- Part of a pen-sized engraving tool: it grips the bit's shank and centres it.
- Must accept shanks of 3.0 and 3.175 mm, and open by itself when the nut is slackened.
- Datum: front face of the spindle.
- Spindle bore: 4.4 mm across, 11.8 mm deep, with a mouth cone of 30 degrees a side, 5.6 mm across at the face.
- Nut: an inner cone of 30 degrees a side, whose small end, 4.2 mm across, lies 5.9 mm in front of the face. The nut pushes the collet rearwards.
- Drive torque is small, an estimated 6 mN m at stall; speed reaches 18,000 rpm.
- The user lifts it out by hand once the nut is off.
- 200,000 a year, at low cost.

One piece has to cover both shanks, so the bore is 3.2 mm and the jaws close by 0.1 mm a side to reach 3.0 mm.

Two crossed slits make four jaws. They run 13.5 mm of the 17 mm length, and the last 3.5 mm stays a whole ring. The wall behind the head is only 0.55 mm thick, so the long jaws bend easily and spring back. The slits are 0.5 mm wide, one pass of a stock saw.

The head is 6 mm across with a cone at each end, both 30 degrees a side to match nut and spindle. Pushed between them, the four jaws bend inward and centre the shank. The 4.3 mm body slides in the 4.4 mm bore.

Free-cutting brass is springy enough for this small movement and cheap to turn. The torque is too low to call for hardened steel. Tumbling takes off the saw's burrs.

The model, in CadQuery:

```python
"""Collet. X0 is its front end and X runs rearwards; the spindle's front face, the brief's datum, is at X 5.9.
NUT_SEAT_X, COLLET_X and COLLET_SEAT_X count from the nut's front end, 0.5 mm further forward."""

from math import radians, tan
import cadquery as cq

NUT_HOLE = 4.2
NUT_SEAT_X = 0.5
NOSE_ANGLE, SEAT_ANGLE = 30, 30  # too steep to wedge, even dry, so the jaws spring open
COLLET_L, COLLET_HEAD_D, COLLET_D, SLIT_W, SLIT_L = 17, 6, 4.3, 0.5, 13.5
COLLET_BORE = 3.2  # for 3.0 and 3.175 (1/8 inch) shanks
COLLET_X, COLLET_SEAT_X = NUT_SEAT_X, 7.5


def cone_length(large, small, angle):
    return (large - small) / 2 / tan(radians(angle))


seat = COLLET_SEAT_X - COLLET_X
part = (
    cq.Workplane("XY")
    .polyline([
        (0, COLLET_BORE / 2), (COLLET_L, COLLET_BORE / 2), (COLLET_L, COLLET_D / 2), (seat, COLLET_D / 2),
        (seat - cone_length(COLLET_HEAD_D, COLLET_D, SEAT_ANGLE), COLLET_HEAD_D / 2),
        (cone_length(COLLET_HEAD_D, NUT_HOLE, NOSE_ANGLE), COLLET_HEAD_D / 2), (0, NUT_HOLE / 2),
    ])
    .close()
    .revolve(360, (0, 0, 0), (1, 0, 0))
)
slit = cq.Workplane("XY").box(2 * SLIT_L, 2 * COLLET_HEAD_D, SLIT_W)
for turn in (0, 90):
    part = part.cut(slit.rotate((0, 0, 0), (1, 0, 0), turn))

result = part
```
